In a robot's elbow a small servo drives the forearm's roll axis by a toothed belt and a reducer with a hollow input shaft. This is the pulley on that shaft.

- Belt: HTD 3M, 6 mm wide. The motor's pulley has 30 teeth and flanges.
- Reduction: 1.8:1.
- Shaft: Ø30, bore 21, with six M2.5 threads on Ø25.5 in its end face.
- The belt's middle runs 0.5 mm inside the shaft's end, towards the reducer.
- A Ø19 sleeve with cables passes through the shaft and on through the pulley. It does not turn with them.
- Torque at this pulley: 0.86 N·m rated, 2.6 at peak. Speed: 2,700 rpm.
- It goes on from the shaft's open end.
- Closed, dry room. 300 a year.

The reduction gives 30 × 1.8 = 54 teeth, or 50.8 mm over the tips. Stock pulleys of that size come with a hub and a set screw, which this short hollow shaft cannot take. So I turn the blank from 6061-T6, drill it, mill the standard HTD grooves and anodise it against wear.

The pulley fits over the shaft like a cap. A 30 mm bore, 4 mm deep, centres it, and a 3 mm floor lies on the shaft's end under six M2.5 screws. Together that makes the 7 mm face for the 6 mm belt and puts the belt's middle where it is asked for.

The floor has a 21 mm hole, so the sleeve keeps 1 mm of air all round.

At peak the belt pulls 2.6 / 0.0258 = 101 N, and each screw holds 2.6 / (0.01275 × 6) = 34 N. Flanges are left off, as the motor's pulley guides the belt.

CAD program (CadQuery, mm):

```python
"""J4 pulley."""

import math
import cadquery as cq

CLEAR = {2.5: 2.9, 3: 3.4, 4: 4.5, 5: 5.5, 6: 6.6, 8: 9, 10: 11}  # through holes

# the hollow input shaft, the sleeve that runs in it, and its pulley's floor
SHAFT_D = 30
SHAFT_BORE = 21
SHAFT_SCREW = 2.5
SLEEVE = 19
CAP = 3

# HTD 3M: the belt's pitch; then its pulley's width, and the grooves' depth, root radius and tip radius
PITCH = 3
FACE = 7
DEPTH = 1.28
ROOT = 0.91
TIP = 0.3
HTD_FLANK = 7
J4_TEETH = 54


def polar(r, degrees):
    return (r * math.cos(math.radians(degrees)), r * math.sin(math.radians(degrees)))


def pulley_radius(teeth):
    return teeth * PITCH / math.pi / 2 - 0.38


def groove_flank(teeth):
    """Half of the HTD groove on +x: its bottom, both ends of its straight flank, the middle of its tip radius, and where that meets the rim."""
    r = pulley_radius(teeth)
    root = cq.Vector(r - DEPTH + ROOT, 0)
    along, across = cq.Vector(*polar(1, HTD_FLANK)), cq.Vector(*polar(1, HTD_FLANK + 90))
    aside = root.dot(across) + ROOT + TIP
    tip = across * aside + along * math.sqrt((r - TIP) ** 2 - aside ** 2)
    low, high, rim = root + across * ROOT, tip - across * TIP, tip.normalized() * r
    middle = tip + ((high - tip) + (rim - tip)).normalized() * TIP
    return [(p.x, p.y) for p in (cq.Vector(r - DEPTH, 0), low, high, middle, rim)]


def toothed(teeth, z):
    """The outline of an HTD pulley."""
    bottom, low, high, middle, rim = groove_flank(teeth)

    def place(point, k, side=1):
        """A point of groove k, on either side of its centre line."""
        x, y = point
        return polar(math.hypot(x, y), math.degrees(math.atan2(side * y, x)) + 360 * k / teeth)

    outline = cq.Workplane("XY", origin=(0, 0, z)).moveTo(*place(rim, 0, -1))
    for k in range(teeth):
        outline = (
            outline.threePointArc(place(middle, k, -1), place(high, k, -1))
            .lineTo(*place(low, k, -1))
            .threePointArc(place(bottom, k), place(low, k))
            .lineTo(*place(high, k))
            .threePointArc(place(middle, k), place(rim, k))
            .threePointArc(polar(pulley_radius(teeth), 360 * (k + 0.5) / teeth), place(rim, k + 1, -1))
        )
    return outline.close()


# The shaft's end is z = 0
z = CAP - FACE
bore = (
    cq.Workplane("XZ")
    .polyline([
        (SHAFT_D / 2 + 0.4, z),
        (SHAFT_D / 2, z + 0.4),
        (SHAFT_D / 2, 0),
        (SLEEVE / 2 + 1, 0),
        (SLEEVE / 2 + 1, CAP),
        (0, CAP),
        (0, z),
    ])
    .close()
    .revolve(360, (0, 0), (0, 1))
)

pulley = toothed(J4_TEETH, z).extrude(FACE).cut(bore)

# shaft screws
pulley = (
    pulley.faces(">Z")
    .workplane(origin=(0, 0, CAP))
    .polarArray((SHAFT_D + SHAFT_BORE) / 4, 0, 360, 6)
    .hole(CLEAR[SHAFT_SCREW])
)

result = pulley
```
